This body turns on the waist drive of a 6 kg handling arm and carries the shoulder joint. Datum: waist axis at the drive's output face; x forward, y left, z up, in mm.

- Waist drive: face 132 across; eight M8 from below and one 8 mm pin on a 108 circle; 600 N m peak.
- Up to z = 17 it turns inside a rim of 230 bore.
- Ring, 221 outside, bonded round the neck from z = 70 to 100; its bore, nominally 212.4, is set to suit the neck as cast.
- Shoulder axis: along y at x = 88, z = 290; 750 N m peak.
- The arm's hub, 59 wide and 172 across, swings on centre, 125° forward and 83° back.
- Reducer face at y = -31: twelve M6 on a 74 circle, two 6 mm pins opposite on a 58 circle.
- Servo, 100 across, seated at y = -43: four M4 on a 92.5 circle.
- Bearing, 100 outside, y = 36 to 46.
- Round caps at y = ±102, each on a glued ring, 122 across with a 106 spigot.
- Cables rise along the waist axis into the shoulder.
- Visible; 150 a year.

The hub swings between two supports, so the body is a neck that grows into a fork. It must be hollow for servo and cables. Milled from solid it would start as a 65 kg billet, so I cast it in A356 in sand, with cores, walls of 6.5 to 8 mm and draft.

The slot is 65 mm wide and leaves 3 mm on each side of the hub. The neck is 212 mm across, 9 mm clear of the rim. Its floor thickens to 24 mm over the waist drive, to hold M8 threads 18 mm deep.

Between reducer and servo stands a 12 mm web. The reducer's screws pass through it with sunk heads, so the servo can seat over them. At 11 kN each they hold 12 × 11 × 0.2 × 37 = 980 N m by friction, against 750.

The bearing's seat is 0.5 mm deeper than the bearing lies, so tightening does not draw the cheeks together. The 106 mm openings let the 100 mm servo in.

The model, in FreeCAD:

```python
"""Turret. Here z counts from the floor: the waist drive's output face lies at z = 384, the shoulder axis at z = 674."""

import math
import FreeCAD as App
import Part
from FreeCAD import Vector

SHOULDER_X, SHOULDER_Z = 88, 674
TIGHT = 0.02  # a dowel's hole is so much under size
LEAD = 0.5  # chamfer at the mouth of a milled seat


def polar(r, angle, centre=(0, 0)):
    return centre[0] + r * math.cos(math.radians(angle)), centre[1] + r * math.sin(math.radians(angle))


def circle_of(pcd, count, start=0):
    return [polar(pcd / 2, start + 360 * k / count) for k in range(count)]


def grid(x, y, centre=(0, 0)):
    return [(centre[0] + i * x / 2, centre[1] + j * y / 2) for i, j in ((1, 1), (-1, 1), (-1, -1), (1, -1))]


def oblong(x, y, r, centre=(0, 0)):
    return [(*p, r) for p in grid(x, y, centre)]


def outline(corners, frame):
    """A polygon whose corners (x, y, radius) are rounded."""
    bends = []
    for k, c in enumerate(corners):
        p = Vector(c[0], c[1], 0)
        if len(c) == 2:
            bends.append([frame.multVec(p)])
            continue
        before, after = corners[k - 1], corners[(k + 1) % len(corners)]
        a = (Vector(before[0], before[1], 0) - p).normalize()
        b = (Vector(after[0], after[1], 0) - p).normalize()
        half, r = a.getAngle(b) / 2, c[2]
        reach = r / math.tan(half)
        middle = p + (a + b).normalize() * (r / math.sin(half) - r)
        bends.append([frame.multVec(v) for v in (p + a * reach, middle, p + b * reach)])
    edges = []
    for k, bend in enumerate(bends):
        edges.append(Part.LineSegment(bends[k - 1][-1], bend[0]).toShape())
        if len(bend) == 3:
            edges.append(Part.Arc(*bend).toShape())
    return Part.Face(Part.Wire(edges))


def spline(points, start, end):
    """A cubic spline through points at whole parameters, with the given derivatives at its ends."""
    last = len(points) - 1
    steps = [(points[0] + start * (1 / 3), 0)]
    for k in range(1, last):
        a, c = 3 if k == 1 else 2, 3 if k == last - 1 else 2
        r, g = steps[-1]
        pivot = 12 - a - c - a * g
        steps.append(((points[k] * 12 - r * a) * (1 / pivot), c / pivot))
    poles = [points[-1], points[-1] - end * (1 / 3)]
    for r, g in reversed(steps[1:]):
        poles.append(r - poles[-1] * g)
    poles += [steps[0][0], points[0]]
    poles.reverse()
    curve = Part.BSplineCurve()
    curve.buildFromPolesMultsKnots([UPRIGHT.multVec(p) for p in poles], [4] + [1] * (last - 1) + [4],
                                   [float(k) for k in range(last + 1)], False, 3)
    return curve.toShape()


def section(x, y0, y1, z0, z1, n, slope):
    """The outline across X at x, widest at z = 0. n: 2 an ellipse, 6 nearly square. Both halves lean in by slope, the draft."""
    y, half, edges = (y0 + y1) / 2, (y1 - y0) / 2, []
    for high in (z1, z0):
        lean = min(slope * abs(high), 0.6 * half)
        turns = [k * math.pi / 400 for k in range(401)]
        rise = [abs(math.sin(t)) ** (2 / n) if 0 < k < 400 else 0 for k, t in enumerate(turns)]
        fine = [Vector(x, y + (half - lean * r) * math.copysign(abs(math.cos(t)) ** (2 / n), math.cos(t)), high * r) for t, r in zip(turns, rise)]
        run = [0]
        for a, b in zip(fine, fine[1:]):
            run.append(run[-1] + (b - a).Length)
        points, i = [fine[0]], 0
        for k in range(1, 16):
            s = run[-1] * k / 16
            while run[i + 1] <= s:
                i += 1
            points.append(fine[i] + (fine[i + 1] - fine[i]) * ((s - run[i]) / (run[i + 1] - run[i])))
        points.append(fine[-1])
        ways = [Vector(0, -lean, way * high).normalize() * (run[-1] / 16) for way in (1, -1)]
        edges.append(spline(points, *ways))
    return Part.Wire(edges)


def rounded(row, depth):
    """Rows that close an end over depth, as a barrel about "z"."""
    x, y0, y1, z0, z1, n = row
    y, out = (y0 + y1) / 2, []
    for f in (0.12, 0.2, 0.3, 0.4, 0.5, 0.6, 0.7, 0.8, 0.87, 0.93, 0.97, 0.99, 1):
        fy, fz = f, 1 - (1 - f) ** 3 * 0.16
        out.append((x + depth * (1 - math.sqrt(1 - f * f)), y + (y0 - y) * fy, y + (y1 - y) * fy, z0 * fz, z1 * fz, n))
    return out


def even(rows, count):
    """Rows at even steps, on curves that pass through the given ones and never overshoot them."""
    steps = [math.hypot(b[0] - a[0], max(abs(v - u) for u, v in zip(a[1:5], b[1:5]))) for a, b in zip(rows, rows[1:])]
    rates = [[(v - u) / h for u, v in zip(a, b)] for a, b, h in zip(rows, rows[1:], steps)]
    slopes = [rates[0], *([2 * p * q / (p + q) if p * q > 0 else 0 for p, q in zip(a, b)] for a, b in zip(rates, rates[1:])), rates[-1]]
    out = []
    for i in range(count):
        s, k = i * sum(steps) / (count - 1), 0
        while k < len(steps) - 1 and s > steps[k]:
            s, k = s - steps[k], k + 1
        t, h = s / steps[k], steps[k]
        out.append([(1 + 2 * t) * (1 - t) ** 2 * a + t * (1 - t) ** 2 * h * p + t * t * (3 - 2 * t) * b + t * t * (t - 1) * h * q
                    for a, b, p, q in zip(rows[k], rows[k + 1], slopes[k], slopes[k + 1])])
    return out


def inward(rows, wall):
    """The rows of the room behind a wall."""
    near = [(rows[max(k - 1, 0)], rows[min(k + 1, len(rows) - 1)]) for k in range(len(rows))]
    return [(r[0], *(r[i] + wall * math.hypot(1, (b[i] - a[i]) / (b[0] - a[0])) * (1 if i % 2 else -1) for i in range(1, 5)), r[5]) for r, (a, b) in zip(rows, near)]


def body(rows, end, count):
    """A smooth upright solid through rows (x, y0, y1, z0, z1, n); the last one is closed over the depth end."""
    rows = even([*rows[:-1], *rounded(rows[-1], -end)[::-1]], count)
    near = [(rows[max(k - 1, 0)], rows[min(k + 1, len(rows) - 1)]) for k in range(len(rows))]
    steep = [min(math.hypot(1, max(abs(b[1] - a[1]), abs(b[2] - a[2])) / (b[0] - a[0])), 4) for a, b in near]
    sections = [section(*r, math.tan(math.radians(1.3)) * s) for r, s in zip(rows, steep)]
    return Part.makeLoft(sections, True, False, False, 8)


def rod(d, start, end, x=0, z=0):
    """A cylinder along the shoulder axis from y = start to y = end, or beside the axis by x and z."""
    cylinder = Part.makeCylinder(d / 2, end - start)
    cylinder.Placement = App.Placement(Vector(SHOULDER_X + x, start, SHOULDER_Z + z), App.Rotation(Vector(1, 0, 0), -90))
    return cylinder


NECK_D, NECK_Z, NECK_TOP = 212, 382, 483
CHEEK_R, CHEEK_Y, SLOT_Y, SLOT_FLOOR = 86, 104, 32.5, 520
UPRIGHT = App.Placement(Vector(0, 0, 0), App.Rotation(Vector(1, 1, 1), -120))  # rows rise along z and part at y = 0
TURRET_ROWS = [(470, -105, 105, -105, 105, 2), (500, -105, 106, -105, 105, 2), (532, -105, 107, -105, 105, 2), (560, -115, 123, -106, 106, 2.6),
               (585, -126, 149, -106, 106, 3.6), (604, -108, 158, -105, 105, 4.5), (628, -60, 165, -104, 104, 6), (650, -24, 171, -104, 104, 7),
               (SHOULDER_Z + CHEEK_R, SHOULDER_X - CHEEK_R - 6, SHOULDER_X + CHEEK_R, -CHEEK_Y, CHEEK_Y, 7)]


def fork_slot(half):
    foot = SLOT_FLOOR + SLOT_Y - half
    frame = App.Placement(Vector(-200, 0, 0), App.Rotation(Vector(1, 1, 1), 120))
    profile = outline([(half, 800), (-half, 800), (-half, foot, half - 0.5), (half, foot, half - 0.5)], frame)
    return profile.extrude(Vector(400, 0, 0))


SUPPORT_OUTSIDE, SUPPORT_WIDTH = 100, 10  # thin section bearing 80 x 100 x 10
SERVO_OD, SERVO_TIES = 100, circle_of(92.5, 4, 45)
WAIST_CARRIER, WAIST_BOLTS, WAIST_DOWEL = 132, circle_of(108, 8, 22.5), (54, 0)
SHOULDER_BOLTS, SHOULDER_DOWELS = circle_of(74, 12, 15), circle_of(58, 2)

STOCK = 3  # on cast faces that are machined
REGISTER = 3
FLOOR_HOLE = 70
CAST_WALL = 7
CAP_SEAT, CAP_BORE, CAP_BOSS = 102, 106, 12  # face for the cap's ring, its bore, and how deep that runs
SHOULDER_PAD, SHOULDER_SERVO, SUPPORT_Y, CHEEK_SINK = -31, -43, 36, 6.5
TURRET_FLOOR, FLOOR_BOSS = NECK_Z + 12, NECK_Z + 26


def turret_outside():
    outside = body(TURRET_ROWS, CHEEK_R, 36)
    outside = outside.fuse(Part.makeCylinder(NECK_D / 2, NECK_TOP - NECK_Z, Vector(0, 0, NECK_Z)))
    for side in (1, -1):
        start = CHEEK_Y - 12
        outside = outside.fuse(Part.makeCone(62, 60.5, CAP_SEAT + STOCK - start, Vector(SHOULDER_X, side * start, SHOULDER_Z), Vector(0, side, 0)))
    return outside.removeSplitter()


def turret_slot():
    return fork_slot(SLOT_Y).cut(rod(88, -SLOT_Y - 1, SHOULDER_PAD))


def turret_room():
    rows = inward(TURRET_ROWS, CAST_WALL)
    rows[-1] = (rows[-1][0] - CAST_WALL, *rows[-1][1:])
    r = (NECK_D - 13) / 2
    profile = outline([(0, NECK_Z - 9), (FLOOR_HOLE / 2, NECK_Z - 9), (FLOOR_HOLE / 2, FLOOR_BOSS, 4), (64, FLOOR_BOSS, 4),
                       (67, TURRET_FLOOR, 4), (r, TURRET_FLOOR, 6), (r, 476), (0, 476)],
                      App.Placement(Vector(0, 0, 0), App.Rotation(Vector(1, 0, 0), 90)))
    room = body(rows, CHEEK_R - CAST_WALL, 30)
    room = room.fuse(profile.revolve(Vector(0, 0, 0), Vector(0, 0, 1), 360))
    room = room.cut(fork_slot(SLOT_Y + CAST_WALL + 1))
    room = room.cut(rod(120, SHOULDER_SERVO - REGISTER, SUPPORT_Y + SUPPORT_WIDTH + 2))
    room = room.cut(rod(122, CAP_SEAT - CAP_BOSS, CHEEK_Y + 9))
    room = room.cut(rod(122, -CHEEK_Y - 9, -CAP_SEAT + CAP_BOSS))
    return room.removeSplitter()


cuts = []

# under the ring; they hold it on the mill
for side in (1, -1):
    for x in (-80, -50, 50, 80):
        cuts.append(Part.makeCylinder(3.3, 56, Vector(x, side * NECK_D / 2, 469), Vector(0, -side, 0)))

# seat of the waist drive, its M8 threads and its dowel
cuts.append(Part.makeCylinder(WAIST_CARRIER / 2, 2, Vector(0, 0, NECK_Z)))
cuts.append(Part.makeCone(WAIST_CARRIER / 2 + LEAD, WAIST_CARRIER / 2, LEAD, Vector(0, 0, NECK_Z)))
for x, y in WAIST_BOLTS:
    cuts.append(Part.makeCylinder(4, 18, Vector(x, y, NECK_Z + 2)))
    cuts.append(Part.makeCylinder((8 - 1.25) / 2, 18 + 3 * 1.25, Vector(x, y, NECK_Z + 2)))  # the drill goes three pitches deeper
cuts.append(Part.makeCylinder((8 - TIGHT) / 2, 14, Vector(*WAIST_DOWEL, NECK_Z + 2)))

# seats of the caps
cuts.append(rod(128, CAP_SEAT, CAP_SEAT + STOCK))
cuts.append(rod(128, -CAP_SEAT - STOCK, -CAP_SEAT))
for side in (1, -1):
    start = CAP_SEAT - CAP_BOSS - 1
    cuts.append(Part.makeCylinder(CAP_BORE / 2, CAP_BOSS + 1, Vector(SHOULDER_X, side * start, SHOULDER_Z), Vector(0, side, 0)))

cuts.append(rod(SUPPORT_OUTSIDE + 0.03, SUPPORT_Y - 0.5, SUPPORT_Y + 12))  # half a millimetre deeper than the bearing lies, so that the cheeks aren't drawn together
cuts.append(rod(95, SUPPORT_Y - 4, SUPPORT_Y - 0.5))

# seat of the shoulder's servo and reducer
for x, z in SHOULDER_DOWELS:
    cuts.append(rod(6 - TIGHT, SHOULDER_SERVO, SHOULDER_SERVO + 12, x, z))
lead_in = outline(oblong(22, 20, 6.5, (0, -48)), App.Placement(Vector(SHOULDER_X, -CAP_SEAT, SHOULDER_Z), App.Rotation(Vector(1, 0, 0), 90)))
cuts.append(lead_in.extrude(Vector(0, CAP_BOSS + 1, 0)))  # lets the servo's lead in; the cap's ring covers it
cuts.append(rod(SERVO_OD, SHOULDER_SERVO - REGISTER, SHOULDER_SERVO))
cuts.append(rod(46, SHOULDER_SERVO, SHOULDER_SERVO + 12))
for x, z in SHOULDER_BOLTS:
    cuts.append(rod(6.6, SHOULDER_SERVO, SHOULDER_SERVO + 12, x, z))
    cuts.append(rod(11, SHOULDER_SERVO, SHOULDER_SERVO + CHEEK_SINK, x, z))
for x, z in SERVO_TIES:
    cuts.append(rod(4, SHOULDER_SERVO, SHOULDER_SERVO + 12, x, z))

piece = turret_outside()
for room in (turret_slot(), turret_room()):
    piece = piece.cut(room)
for tool in cuts:
    piece = piece.cut(tool)

result = piece.removeSplitter()
Part.show(result)
```
